The wafer robot's body hangs below a deck on four guide rods. Design the plate that closes its lower end. Datum: centre of the face on which the rods stand.

- Rods: 12 mm, on a 100 mm radius at 45°, 135°, 225° and 315°, with M5 threads 11 mm deep in their ends; M5 x 20 screws from below.
- Round cover: 230 mm bore, 1.2 mm wall; its lower edge stands on the plate 6 mm below the datum.
- Lift motor, hung below at x = 92 mm: 30 mm pilot, 5 mm flange, two M4 x 16 screws on a 23 mm radius at 45° and 225°. Its ball screw rises through the plate and pushes down with up to 420 N.
- Panel connector M22 at x = -92: 16 mm of thread, including its 4 mm nut.
- Vacuum valve: hangs at the centre by a male M12 port.

The air is clean and dry. 40 a year.

Motor, rods and cover all have to line up, so this is a turned disc with every seat in one piece. It is 6061-T6 aluminium, anodised; 40 a year are turned from sawn discs and then bored and drilled.

The thickness is 12 mm. The connector has 16 mm of thread and its nut needs 4, so nothing thicker fits. The M5 x 20 screws then reach 8 mm into the rods, and the motor's M4 screws get 11 mm of thread.

The lift's push bends the plate between the two nearest rods, 141 mm apart: 420 x 141 / 4 = 14.8 N·m. The 71 mm of solid plate between the motor's bore and the centre thread would alone see 14,800 / (71 x 12² / 6) = 9 MPa.

The upper 6 mm is a 229.6 mm spigot that centres the cover. Below it a 233 mm rim carries the cover's edge. The valve screws straight into an M12 thread at the centre.

CAD program (build123d, mm):

```python
"""Robot base."""

from build123d import *

CLEAR = {2: 2.4, 2.5: 2.9, 3: 3.4, 4: 4.5, 5: 5.5, 6: 7, 8: 9, 10: 11, 12: 14, 16: 18}  # clearance holes by thread
SEAM = 0.5
CONNECTOR_D = 22
CAN_D, SPIGOT, ROBOT_BASE_T = 230, 6, 12
ROD_R = 100
LIFT_X = 92
LIFT_PILOT = 30
LIFT_SCREW_R = 23
CABLE_WAY = (-92, 30)
LOW = (Align.CENTER, Align.CENTER, Align.MIN)
HIGH = (Align.CENTER, Align.CENTER, Align.MAX)
CUT = Mode.SUBTRACT
Z = Vector(0, 0, 1)


def aim(point, way):
    """The place at a point whose z axis runs along a way."""
    return Plane(origin=point, z_dir=way).location


def polar(r, degrees, z=0):
    return Vector(r, 0, z).rotate(Axis.Z, degrees)


def around(r, count, z, first=0):
    return [polar(r, first + 360 * k / count, z) for k in range(count)]


def boss(d, length, points, way=Z, mode=Mode.ADD):
    with Locations(*[aim(point, way) for point in points]):
        Cylinder(d / 2, length, align=LOW, mode=mode)


def drill(d, depth, points, way):
    boss(d, depth, points, way, CUT)


def rod_ends(z):
    return around(ROD_R, 4, z, 45)


def lift_motor_screws(z):
    return around(LIFT_SCREW_R, 2, z, 45)


def robot_base_blank():
    with BuildPart() as blank:
        Cylinder(CAN_D / 2 - 0.2, SPIGOT, align=HIGH)
        chamfer(blank.edges().sort_by(Axis.Z)[-1], 1)
        boss(CAN_D + 3, ROBOT_BASE_T - SPIGOT, [(0, 0, -SPIGOT)], -Z)
    return blank.part


with BuildPart() as base:
    add(robot_base_blank())
    drill(CLEAR[5], ROBOT_BASE_T, rod_ends(0), -Z)
    drill(CONNECTOR_D + SEAM, ROBOT_BASE_T, [(CABLE_WAY[0], 0, 0)], -Z)
    drill(12, ROBOT_BASE_T, [(0, 0, 0)], -Z)
    with Locations((LIFT_X, 0)):
        drill(LIFT_PILOT, ROBOT_BASE_T, [(0, 0, 0)], -Z)
        drill(4, ROBOT_BASE_T, lift_motor_screws(0), -Z)

result = base.part
```
